- Needed: 100,000 a year, five to a therapy glove. Each houses a hand-turned air valve in one digit's line.
- Datum: where the tube line crosses the plug's upright axis.
- Tubes: two, in line, silicone, 4 mm bore and 6.5 mm outside.
- Seal: a silicone sleeve 9 mm across with a 5.6 mm bore, 6.4 mm long, centred on the datum. Two keys, 1.6 mm wide, reach 5 mm from the axis, square to the tubes.
- Plug: 6 mm stem. Sprung prongs spread to 6.85 mm, shoulder 5.75 mm and ends 6.9 mm below the datum. An 8.55 mm collar starts 5 mm above, and the handle's hub rests at 6.5 mm.
- Stop lug on the plug: 2.9 mm wide, 4.5 to 6.4 mm from the axis, from 4.25 mm up; over one tube when open, a quarter turn clockwise when shut.
- Loads: 0.3 N m on the handle; air from -80 to +120 kPa.

A hand twisting against the stop is the hard load here; the air is mild. I choose acetal, which is stiff, slides well against a turning plug and moulds cheaply in this number.

The barrel is 12 mm across with an 8.8 mm bore, so it squeezes the 9 mm seal against the stem. Two keyways stop the seal from turning and leave 1 mm of wall behind them. A 2.3 mm floor with a 6.25 mm hole carries the snap: the prongs catch beneath it, inside a recess that hides their ends.

A notch 2.5 mm deep in the rim gives the lug its quarter turn. At 0.3 N m the lug pushes with about 57 N on 3.4 mm², or 17 MPa.

Each tube goes on a barb 9 mm long with a 6 mm crest, up to a shoulder. The air hole widens outward from about 2.6 to 2.8 mm so that its pin pulls free. The mould parts through the barrel and both barbs.

The part in build123d (millimetres):

```python
"""Valve body. A barrel with two barbs and two keyways for its liner. The notch in its rim gives the plug a quarter turn."""

from build123d import *

TUBE_SWELL = 8.2
BARB_L, BARB_SHANK, BARB_CREST, BARB_TIP, AIR_BORE = 9, 5.2, 6, 4.8, 2.6  # for 4 mm air tube
VALVE_D, VALVE_FOOT, VALVE_TOP, VALVE_NOTCH = 12, -7, 6.5, 2.5
VALVE_BORE = 8.8
VALVE_PLAY = 0.25
STEM_D = 6
CATCH_Z = -5.5
CATCH_ROOM = 8.8
LINER_L = 6.4
SPLINE_W = 1.6
SPLINE_REACH = 5
LUG_W = 3
PIN_TAPER = 0.01


def turned(outline):
    """A section (along X, radius), to be revolved about X."""
    with BuildSketch() as section:
        with BuildLine():
            Polyline(*outline, close=True)
        make_face()
    return section.sketch


def barb(root, bore=0):
    """The section of a barb for 4 mm tube that starts at root along X."""
    end = root + BARB_L
    return [(root, bore / 2), (root, BARB_SHANK / 2), (end - 4.5, BARB_SHANK / 2), (end - 4.5, BARB_CREST / 2), (end - 4, BARB_CREST / 2), (end, BARB_TIP / 2), (end, bore / 2)]


def air_way(mouth, bore):
    """The section of a tapered bore along X, from the middle of a fitting to its mouth."""
    return turned([(0, 0), (0, bore / 2 - PIN_TAPER * mouth), (mouth, bore / 2), (mouth, 0)])


inner, floor, root = VALVE_BORE / 2, (STEM_D + VALVE_PLAY) / 2, VALVE_D / 2 + 0.4
with BuildPart() as part:
    with Locations((0, 0, VALVE_FOOT)):
        Cylinder(VALVE_D / 2, VALVE_TOP - VALVE_FOOT, rotation=(0, 0, 45), align=(Align.CENTER, Align.CENTER, Align.MIN))
    Cylinder(TUBE_SWELL / 2 - 0.6, 2 * root, rotation=(0, 90, 0))
    for turn in (0, 180):
        revolve(Rot(0, 0, turn) * turned(barb(root)), Axis.X)
        revolve(Rot(0, 0, turn) * air_way(root + BARB_L, AIR_BORE + 0.2), Axis.X, mode=Mode.SUBTRACT)
    bore = [(VALVE_FOOT, 0), (VALVE_FOOT, CATCH_ROOM / 2), (CATCH_Z, CATCH_ROOM / 2), (CATCH_Z, floor), (-LINER_L / 2 - 0.4, floor), (-LINER_L / 2, floor + 0.4),
            (-LINER_L / 2, inner), (VALVE_TOP - 0.4, inner), (VALVE_TOP, inner + 0.4), (VALVE_TOP, 0)]
    revolve(Rot(0, 0, 45) * Rot(0, -90, 0) * turned(bore), Axis.Z, mode=Mode.SUBTRACT)
    with Locations((0, 0, -LINER_L / 2)):
        Box(SPLINE_W, 2 * SPLINE_REACH, VALVE_D, align=(Align.CENTER, Align.CENTER, Align.MIN), mode=Mode.SUBTRACT)
    with Locations((LUG_W / 2, -LUG_W / 2, VALVE_TOP)):
        Box(VALVE_D, VALVE_D, VALVE_NOTCH, align=(Align.MAX, Align.MIN, Align.MAX), mode=Mode.SUBTRACT)

result = part.part
```
